This screw cap closes a glass laboratory bottle and carries a steel gland for sensor wires in its centre. Heights are from the face on which the gland's 20 mm base rests.

- Bottle: GL 45 neck, cap thread 45.3 x 4 mm, mouth bore 30 mm. When closed, the neck's rim is 3.6 mm below the datum, with 2 mm of plain neck under it.
- Gland, below the datum: hexagon 14 mm across flats, corners turned to 15.8 mm, 5 mm long; then a 12 mm shank with a 12 x 1.5 O-ring. A 20 mm steel washer is locked at 9.75 mm and must never clamp the cap.
- The gland puts 1.5 N m into the cap.
- Closed and cold, it holds 1 bar. Half a turn back, it vents.
- Steam at 121 °C, detergent, 70% ethanol.
- Turned by wet hands.
- 2,000 a year, with little money for tooling.

Steam, ethanol and a moulded thread point to polypropylene, injection moulded on an unscrewing core.

A conical lip, 0.7 mm thick at its tip and 20 degrees to the axis, wedges into the 30 mm mouth. It starts 0.8 mm below the rim, so the 2 mm lift of half a turn can free it.

The gland sits in a hub 9.5 mm long. That stops 0.25 mm short of the washer, room for about 0.12 mm of growth in steam. A hexagon pocket, 14.2 mm across flats and 5.2 mm deep, takes the torque at about 12 MPa. The O-ring seat is 14.3 mm across, which squeezes the cord by 23%. The pocket opens upward and the seat downward, so neither is an undercut.

The roof is 2 mm thick. Forty flutes, 0.6 mm deep, give grip and lean with the skirt's 1.5 degree draft.

The part in FreeCAD (millimetres):

```python
"""Cap; z = 0 is its mouth, and the gland's base rests at z = 24.2 (BODY_Z)."""

import math

import FreeCAD as App
import Part
from FreeCAD import Vector

CAP_H = 25
RIM_D, RIM_H, RIM_R = 54, 5.5, 0.5
SKIRT_D, SHOULDER_R = 51.6, 2
DRAFT = 1.5
FLUTES, FLUTE_R, FLUTE_DEPTH = 40, 3, 0.6
DISH_D, DISH_FLOOR_D, DISH_DEPTH, DISH_R = 30, 23, 0.8, 6
GL45_D = 45.3
MOUTH_D, MOUTH_H, GL45_START = 48, 3, 4.5  # lead-in for the bottle neck
ROOF, ROOF_R = 2, 0.5
NECK_BORE = 30
NECK_Z = 20.6
LIP_Z, LIP_TIP, LIP_ANGLE = 19.8, 0.7, 20  # conical lip: seals in the neck's bore, vents half a turn back
HUB_D, HUB_H, HUB_BORE = 20, 9.5, 12.2
POCKET_AF, POCKET_DEPTH, POCKET_DRAFT = 14.2, 5.2, 0.5  # takes the body's hexagon
RING_SEAT_D, RING_SEAT_L = 14.3, 3  # squeezes the O-ring by 23% at the hub's wet end
SEAT_LEAD = 1.2
LEAD_ANGLE = 20
EDGE = 0.3
SLOPE = math.tan(math.radians(DRAFT))
LEAD_SLOPE = math.tan(math.radians(LEAD_ANGLE))
TOP_D = SKIRT_D - 2 * SLOPE * (CAP_H - RIM_H)
CEILING = CAP_H - ROOF
BODY_Z = CAP_H - DISH_DEPTH
HUB_Z = BODY_Z - HUB_H


def rounded(*corners):
    """A closed wire in XY through corners (x, y, radius), each rounded to its radius."""
    points = [Vector(x, y, 0) for x, y, _ in corners]
    bends = []
    for i, (_, _, radius) in enumerate(corners):
        point = points[i]
        back = (points[i - 1] - point).normalize()
        ahead = (points[(i + 1) % len(points)] - point).normalize()
        half = back.getAngle(ahead) / 2
        reach = radius / math.tan(half)
        middle = point + (back + ahead).normalize() * (radius / math.sin(half) - radius)
        bends.append((point + back * reach, middle, point + ahead * reach))
    edges = []
    for i, (start, middle, end) in enumerate(bends):
        if corners[i][2] > 0:
            edges.append(Part.Arc(start, middle, end).toShape())
        edges.append(Part.LineSegment(end, bends[(i + 1) % len(bends)][0]).toShape())
    return Part.Wire(edges)


dish = [(DISH_FLOOR_D / 2, BODY_Z), (DISH_D / 2, CAP_H)]
shoulder = (TOP_D / 2, CAP_H)
rim_edge = (RIM_D / 2 - SLOPE * RIM_H, RIM_H)
roof_corner = (GL45_D / 2, CEILING)
hub_root = (HUB_D / 2 + SLOPE * (HUB_H - ROOF), BODY_Z - ROOF)
lip_tip, lip_root = [(NECK_BORE / 2 + (z - NECK_Z) * math.tan(math.radians(LIP_ANGLE)), z) for z in (LIP_Z, CEILING)]
lip_bore = lip_tip[0] - LIP_TIP
lip_back = (lip_bore - SLOPE * (CEILING - LIP_Z), CEILING - EDGE)
seat_floor = HUB_Z + RING_SEAT_L

section = rounded(
    # mouth, rim, skirt and dished top
    (MOUTH_D / 2, 0, 0), (RIM_D / 2, 0, 0), (*rim_edge, RIM_R), (SKIRT_D / 2, RIM_H, 0),
    (*shoulder, SHOULDER_R), (*dish[1], DISH_R), (*dish[0], DISH_R),
    # hub and O-ring seat
    (HUB_BORE / 2, BODY_Z, 0), (HUB_BORE / 2, seat_floor, 0), (RING_SEAT_D / 2, seat_floor, EDGE),
    (RING_SEAT_D / 2, HUB_Z + SEAT_LEAD, 0), (RING_SEAT_D / 2 + SEAT_LEAD * LEAD_SLOPE, HUB_Z, 0),
    (HUB_D / 2, HUB_Z, 0), (*hub_root, ROOF_R),
    # ceiling and sealing lip
    (DISH_FLOOR_D / 2, BODY_Z - ROOF, 0), (*lip_back, ROOF_R), (lip_bore, LIP_Z, 0), (*lip_tip, 0),
    (*lip_root, ROOF_R),
    # thread and lead-in
    (*roof_corner, ROOF_R), (GL45_D / 2, GL45_START, 0), (MOUTH_D / 2 - SLOPE * MOUTH_H, MOUTH_H, 0))
section = section.rotated(Vector(0, 0, 0), Vector(1, 0, 0), 90)
cap = Part.Face(section).revolve(Vector(0, 0, 0), Vector(0, 0, 1), 360)

# hexagon pocket
hexagons = []
for depth in (0, POCKET_DEPTH):
    inset = depth * math.tan(math.radians(POCKET_DRAFT))
    radius = (POCKET_AF / 2 - inset) / math.cos(math.radians(30))
    hexagon = rounded(*[
        (radius * math.cos(math.radians(angle)), radius * math.sin(math.radians(angle)), ROOF_R - inset)
        for angle in range(0, 360, 60)])
    hexagons.append(hexagon.translated(Vector(0, 0, BODY_Z - depth)))
pocket = Part.makeLoft(hexagons, True, True)
pocket_floor = [e for e in pocket.Edges if e.CenterOfMass.z < BODY_Z - POCKET_DEPTH + EDGE]
pocket = pocket.makeFillet(EDGE, pocket_floor)
cap = cap.cut(pocket)

# grip flutes, which lean with the skirt's draft
circle = Part.Circle(Vector(SKIRT_D / 2 - FLUTE_DEPTH + FLUTE_R, 0, RIM_H), Vector(0, 0, 1), FLUTE_R)
flute = Part.Face(Part.Wire(circle.toShape())).extrude(Vector(-SLOPE, 0, 1) * CAP_H)
flutes = [flute.rotated(Vector(0, 0, 0), Vector(0, 0, 1), (i + 0.5) * 360 / FLUTES) for i in range(FLUTES)]
cap = cap.cut(flutes).removeSplitter()

result = cap
Part.show(result)
```
